Contractors change the spray tips on a crop-spraying drone by hand, often with wet gloves. This cap holds the tip on the nozzle body.

- Body: male thread 18 mm × 1.5 mm, 14 mm long, with a flat end face.
- Tip: flange 15 mm across and 2.3 mm thick; below it the tip is 12.2 mm across and 5.5 mm long. It sprays a flat fan of 110 degrees from about 1 mm inside its end.
- Gasket: 15 mm across, 2 mm thick, between the tip's flange and the body.
- When the drone is parked, the arm rests with this cap on a metal tube. The tip must not touch it.
- 3.5 bar at most; crop chemicals; easily seen if dropped in a field.

The yearly need is 120.

Parking decides the floor. It is 6 mm thick, and the tip reaches only 5.5 mm below its flange, so the tip stays 0.5 mm inside and the cap takes the contact. The hole is 12.5 mm wide; the fan is only about 5 mm wide where it leaves the cap, so it passes freely.

Above the floor a 16.5 mm pocket, 2.5 mm deep, takes the tip's flange. From there the 18 × 1.5 thread runs to the top. With the gasket squeezed by 0.3 mm, 12 mm of thread engages. At 3.5 bar the tip pushes with about 62 N, which is little for eight turns.

For wet gloves the cap is 25 mm across and 22 mm high, with eight flutes 1 mm deep; 2.5 mm of wall is left outside the thread. Orange acetal stands the chemicals and shows up on the ground. At 120 a year it is turned and tapped from rod, and the flutes are milled.

CAD program (FreeCAD, mm):

```python
"""Nozzle cap."""

import FreeCAD as App
import Part
from FreeCAD import Vector

NOZZLE_THREAD = 18
NOZZLE_CAP_D, NOZZLE_CAP_H, NOZZLE_CAP_T, NOZZLE_FLUTES, NOZZLE_FLUTE_D, NOZZLE_FLUTE_R = 25, 22, 6, 8, 6, 14.5
NOZZLE_CAP_SECTION = [(6.25, 0), (NOZZLE_CAP_D / 2 - 2, 0), (NOZZLE_CAP_D / 2, 2), (NOZZLE_CAP_D / 2, NOZZLE_CAP_H), (NOZZLE_THREAD / 2, NOZZLE_CAP_H),
                      (NOZZLE_THREAD / 2, NOZZLE_CAP_T + 2.5), (NOZZLE_THREAD / 2 - 0.75, NOZZLE_CAP_T + 2.5), (NOZZLE_THREAD / 2 - 0.75, NOZZLE_CAP_T), (6.25, NOZZLE_CAP_T)]

ORIGIN, AXIS_Z = Vector(0, 0, 0), Vector(0, 0, 1)


def half_section(points):
    """(radius, z) points as a face to revolve about z."""
    corners = [Vector(r, 0, z) for r, z in points]
    return Part.Face(Part.makePolygon(corners + corners[:1]))


cap = half_section(NOZZLE_CAP_SECTION).revolve(ORIGIN, AXIS_Z, 360)
flute = Part.makeCylinder(NOZZLE_FLUTE_D / 2, NOZZLE_CAP_H + 2, Vector(NOZZLE_FLUTE_R, 0, -1))
cap = cap.cut([flute.rotated(ORIGIN, AXIS_Z, k * 360 / NOZZLE_FLUTES) for k in range(NOZZLE_FLUTES)])

# The flutes sit half a pitch off the x axis
result = cap.rotated(ORIGIN, AXIS_Z, 180 / NOZZLE_FLUTES)
Part.show(result)
```
